- 300 a year, one in each vacuum viewport.
- This part joins a glass window to a stainless flange, gas-tight, and spares the glass as the flange grows. Heights run from the window's inner face toward the chamber; sizes are diameters.
- Window: 77 mm disc, 5.15 ppm/K, 0.3 mm bevel at height 0. It is fused to this part round its rim and must be centred for that.
- Flange, 17 ppm/K: pocket 79 mm, with its floor at height 1.65. The bore beyond is 69.6, closing at 30° to the axis to a 69.1 seat at 8.05. The gas-tight join is there, to a lip 0.7 thick behind the seat.
- View through it: at least 60 mm.
- Load: one atmosphere on the window, 411 N toward the chamber.
- Vacuum inside, air outside, -20 to 200 °C.

Glass tolerates little tension, so the metal fused to it must grow as it does. That calls for Kovar. The flange's movement then has to be taken up by bending between the two joints.

The waist does this with a wall of 0.3 mm. Pressure loads it lightly along its length: 411 / (π × 68.6 × 0.3) = 6.4 MPa. A 2 mm taper thickens it to a 0.6 cuff, close to the flange's 0.7 lip, so both give. The 69.5 cuff slides into the bore, and its nose, at 30°, stops on the seat.

At the other end, a cup 77.2 across and 1.2 deep centres the glass on a flat lip 0.8 thick. Radii of 1.8 inside and 1.2 outside lead the lip into the waist. The bore is 68.3, well over the view asked for.

At 300 a year a draw die would not pay. The sleeve is turned from tube in one chucking, with the waist cut last.

CAD program (CadQuery, mm):

```python
"""Sleeve. Stepped cup between glass and flange. Its oxidised lip, on z = 0, is the black ring behind the glass."""

from math import radians, tan
import cadquery as cq

FLANGE_T = 12.4
WELD_D = 69.6  # bore of the flange's weld lip
SEAT_D = 69.1
CONE_ANGLE = 30
CONE_RISE = 0.5 / tan(radians(CONE_ANGLE))  # for each mm of diameter
WINDOW_D = 77
WINDOW_T = 6.35  # under 4 MPa at one atmosphere
WINDOW_PROUD = 2  # beyond the flange's back face
SEAL_FACE_Z = WINDOW_PROUD + FLANGE_T
APERTURE, BEND_R = 68.3, 1.8
CUP_D = 78
CUP_BORE, CUP_H, CUP_R = WINDOW_D + 0.2, 1.2, 0.2  # centres the glass for sealing
LIP_T, ROOT_R = 0.8, 1.2  # the cup's floor, and the radius behind it
WAIST_D = APERTURE + 2 * 0.3  # bends in a bakeout, and so spares the glass
CUFF_D, CUFF_H, TAPER_H = WELD_D - 0.1, 1, 2  # the weld end, about as thick as the weld lip
NOSE_H = (CUFF_D - SEAT_D) * CONE_RISE
SLEEVE_H = SEAL_FACE_Z - WINDOW_T  # its weld end is flush with the flange's chamber-side face


def corner(d, z):
    """Selects the corner of a half section that lies nearest to (diameter, height)."""
    return cq.selectors.NearestToPointSelector((d / 2, z, 0))


# Cup, waist, cuff and the nose that meets the flange's seat
section = (
    cq.Sketch()
    .polygon([
        (APERTURE / 2, 0), (CUP_BORE / 2, 0), (CUP_BORE / 2, -CUP_H), (CUP_D / 2, -CUP_H),
        (CUP_D / 2, LIP_T), (WAIST_D / 2, LIP_T), (WAIST_D / 2, SLEEVE_H - CUFF_H - TAPER_H),
        (CUFF_D / 2, SLEEVE_H - CUFF_H), (CUFF_D / 2, SLEEVE_H - NOSE_H),
        (SEAT_D / 2, SLEEVE_H), (APERTURE / 2, SLEEVE_H), (APERTURE / 2, 0),
    ])
    .vertices(corner(CUP_BORE, 0)).fillet(CUP_R).reset()
    .vertices(corner(WAIST_D, LIP_T)).fillet(ROOT_R).reset()
    .vertices(corner(APERTURE, 0)).fillet(BEND_R).reset()
)

result = cq.Workplane("XZ").placeSketch(section).revolve(360, (0, 0, 0), (0, 1, 0))
```
